- Keeps a palletizing robot's wrist level by tying it to a rocker above the elbow.
- Pivot centres 1,350 mm apart.
- The rocker's pin points to the robot's left and the wrist's pin to its right. Their lugs face each other across a space of 80 mm, and the rod lies in that space.
- Each eye takes two taper roller bearings 40 x 68 x 19, a lip seal 60 across and 8 wide on the lug's side, and a cap 98 across with four M5 screws on an 83 circle. The cap's spigot reaches 16 mm into the eye and holds the outer rings through a 3 mm shim.
- Push or pull up to an estimated 10.5 kN, reversing with each pick.
- Exposed to dust, splashes and knocks.
- 300 a year.

A tube with welded eyes would be lighter, but the eyes would have to be bored after welding anyway. Cast in one piece from ductile iron, the rod needs only its eyes machined and two tooling holes.

The eyes are 70 wide, which leaves 5 mm to each lug, and 102 across, which leaves 17 mm of iron round the bearings. The bearing seat is 57 deep from the cap's side, with a 60 mm seal seat behind it. As the pins point opposite ways, one eye is bored from the left and the other from the right.

Between them the bar is 68 x 36 mm. It would buckle at π² x 169,000 x 217,000 / 1,350² = 199 kN, some nineteen times the load. The load itself stresses it to only 10,500 / 2,250 = 4.7 MPa, which leaves ample room for knocks. Over the last 220 mm before each pivot's centre it swells, to about 87 x 46 where it meets the eye, so the thin bar runs into the heavy eye without a sharp step.

The part in FreeCAD (millimetres):

```python
"""Upper rod."""

import math

import FreeCAD as App
import Part
from FreeCAD import Vector

FOREARM = 1350
DRAFT, STOCK, LEAD_IN, BLEND = 1.5, 4, 1, 6
DRILL_POINT = 118
SNUG = 0.02
RIM_BREAK, RIM_TIP = 1, 1.5  # the chamfer round a faced boss, wide enough for the casting's scatter, and how deep its cutter's point runs
PIN_BEARING = (40, 68, 19)
PIN_SEAL = (45, 60, 8)
EYE_D = 102
EYE_WIDE = 70
EYE_LIP = 13
CAP_SCREW, CAP_PILOT = 5, 4.2
CAP_CIRCLE = 83
TOOLING_D = 6.6
ROD_DEEP, ROD_THICK, ROD_FLARE = 68, 36, 220
SLOPE = math.tan(math.radians(DRAFT))


def revolved(points):
    """A solid turned about Z from (radius, height) points."""
    corners = [Vector(r, 0, z) for r, z in points]
    face = Part.Face(Part.makePolygon(corners + corners[:1]))
    return face.revolve(Vector(0, 0, 0), Vector(0, 0, 1), 360)


def spline(points, first, last):
    """A cubic through the points at whole parameters, with the given end derivatives."""
    count = len(points)
    rates = [first] + [Vector(0, 0, 0)] * (count - 2) + [last]
    for _ in range(50):
        for i in range(1, count - 1):
            rates[i] = ((points[i + 1] - points[i - 1]) * 3 - rates[i - 1] - rates[i + 1]) * 0.25
    poles = [points[0], points[0] + first * (1 / 3)]
    for i in range(1, count - 1):
        poles.append((points[i] + rates[i] * (1 / 3)) * 2 - (points[i + 1] - rates[i + 1] * (1 / 3)))
    poles += [points[-1] - last * (1 / 3), points[-1]]
    curve = Part.BSplineCurve()
    curve.buildFromPolesMultsKnots(poles, [4] + [1] * (count - 2) + [4], [float(k) for k in range(count)], False, 3)
    return curve.toShape()


def section(x, half, thick, slope, n=4):
    """The outline across a link at x. n: 2 an ellipse, 6 nearly square. Both halves lean in from the middle by slope."""
    lean = min(slope * thick, 0.6 * half)
    edges = []
    for high in (thick, -thick):
        fine = []
        for k in range(401):
            t = k * math.pi / 400
            rise = abs(math.sin(t)) ** (2 / n) if 0 < k < 400 else 0
            across = math.copysign(abs(math.cos(t)) ** (2 / n), math.cos(t))
            fine.append(Vector(x, (half - lean * rise) * across, high * rise))
        run = [0]
        for a, b in zip(fine, fine[1:]):
            run.append(run[-1] + (b - a).Length)
        points, i = [fine[0]], 0
        for k in range(1, 12):
            s = run[-1] * k / 12
            while run[i + 1] <= s:
                i += 1
            points.append(fine[i] + (fine[i + 1] - fine[i]) * ((s - run[i]) / (run[i + 1] - run[i])))
        points.append(fine[-1])
        ways = [Vector(0, -lean, way * high).normalize() * (run[-1] / 12) for way in (1, -1)]
        edges.append(spline(points, *ways))
    return Part.Wire(edges)


def even(rows, count):
    """Rows at even steps, on curves that pass through the given ones and never overshoot them."""
    steps = [math.hypot(b[0] - a[0], max(abs(v - u) for u, v in zip(a[1:], b[1:]))) for a, b in zip(rows, rows[1:])]
    rates = [[(v - u) / h for u, v in zip(a, b)] for a, b, h in zip(rows, rows[1:], steps)]
    slopes = [rates[0], *([2 * p * q / (p + q) if p * q > 0 else 0 for p, q in zip(a, b)] for a, b in zip(rates, rates[1:])), rates[-1]]
    out = []
    for i in range(count):
        s, k = i * sum(steps) / (count - 1), 0
        while k < len(steps) - 1 and s > steps[k]:
            s, k = s - steps[k], k + 1
        t, h = s / steps[k], steps[k]
        out.append([(1 + 2 * t) * (1 - t) ** 2 * a + t * (1 - t) ** 2 * h * p + t * t * (3 - 2 * t) * b + t * t * (t - 1) * h * q for a, b, p, q in zip(rows[k], rows[k + 1], slopes[k], slopes[k + 1])])
    return out


def lofted(rows, count=30):
    """A smooth drafted solid along X."""
    rows = even(rows, count)
    wires = []
    for k, row in enumerate(rows):
        a, b = rows[max(k - 1, 0)], rows[min(k + 1, count - 1)]
        steep = min(math.hypot(1, abs(b[1] - a[1]) / (b[0] - a[0])), 4)
        wires.append(section(*row, SLOPE * steep))
    return Part.makeLoft(wires, True, False, False, 8)


def eye(x):
    """A boss through the parting, where it is widest."""
    r, high = EYE_D / 2 + 1, EYE_WIDE / 2 + STOCK
    boss = revolved([(0, -high), (r - SLOPE * high, -high), (r, 0), (r - SLOPE * high, high), (0, high)])
    return boss.translated(Vector(x, 0, 0))


def blended(body, x):
    """Joins an eye to the body with a fillet round its foot."""
    casting = body.fuse(eye(x)).Solids[0]
    reach = EYE_D / 2 + 1.01
    foot = [e for e in casting.Edges
            if isinstance(e.Curve, Part.BSplineCurve)
            and all(math.hypot(v.X - x, v.Y) < reach for v in e.Vertexes)]
    return casting.makeFillet(BLEND, foot)


def eye_cuts(x, way):
    """What is machined out of an eye whose cap face looks up (1) or down (-1)."""
    up, down = App.Rotation(Vector(1, 0, 0), 0), App.Rotation(Vector(1, 0, 0), 180)
    front = App.Placement(Vector(x, 0, way * EYE_WIDE / 2), up if way > 0 else down).toMatrix()
    back = App.Placement(Vector(x, 0, -way * EYE_WIDE / 2), down if way > 0 else up).toMatrix()

    # cap face and inner face
    rim = EYE_D / 2 - RIM_BREAK
    face = revolved([(0, 0), (rim, 0), (rim + RIM_TIP, -RIM_TIP), (rim + 2 * RIM_TIP, 0),
                     (EYE_D / 2 + 3, 0), (EYE_D / 2 + 3, STOCK + 1), (0, STOCK + 1)])

    # bearing seat and seal seat
    bearing, seal, shoulder = (PIN_BEARING[1] - SNUG) / 2, PIN_SEAL[1] / 2, EYE_WIDE - EYE_LIP
    seats = revolved([(0, 1), (bearing + LEAD_IN + 1, 1), (bearing, -LEAD_IN), (bearing, -shoulder),
                      (seal + LEAD_IN, -shoulder), (seal, -shoulder - LEAD_IN), (seal, -EYE_WIDE - 1), (0, -EYE_WIDE - 1)])

    # cap screws
    r, drill, depth, deep = CAP_SCREW / 2, CAP_PILOT / 2, 15, 18
    web = 0.05
    tip = deep + (drill - web) / math.tan(math.radians(DRILL_POINT / 2))
    hole = revolved([(0, 1), (r, 1), (r, -depth), (drill, -depth), (drill, -deep), (web, -tip), (0, -tip)])
    cuts = [face.transformed(front), face.transformed(back), seats.transformed(front)]
    for k in range(4):
        angle = math.radians(45 + 90 * k)
        at = Vector(CAP_CIRCLE / 2 * math.cos(angle), CAP_CIRCLE / 2 * math.sin(angle), 0)
        cuts.append(hole.translated(at).transformed(front))
    return cuts


stations = [(0, 14, 7), (ROD_FLARE / 2, 5, 3), (ROD_FLARE, 1, 0), (FOREARM / 2, 0, 0),
            (FOREARM - ROD_FLARE, 1, 0), (FOREARM - ROD_FLARE / 2, 5, 3), (FOREARM, 14, 7)]
rod = lofted([(x, ROD_DEEP / 2 + deep, ROD_THICK / 2 + thick) for x, deep, thick in stations])
for x in (0, FOREARM):
    rod = blended(rod, x)

# tooling holes
cuts = [Part.makeCylinder(TOOLING_D / 2, ROD_THICK + 16, Vector(x, 0, -ROD_THICK / 2 - 8)) for x in (110, FOREARM - 110)]
cuts += eye_cuts(0, -1) + eye_cuts(FOREARM, 1)
for each in cuts:
    rod = rod.cut(each)

result = rod
Part.show(result)
```
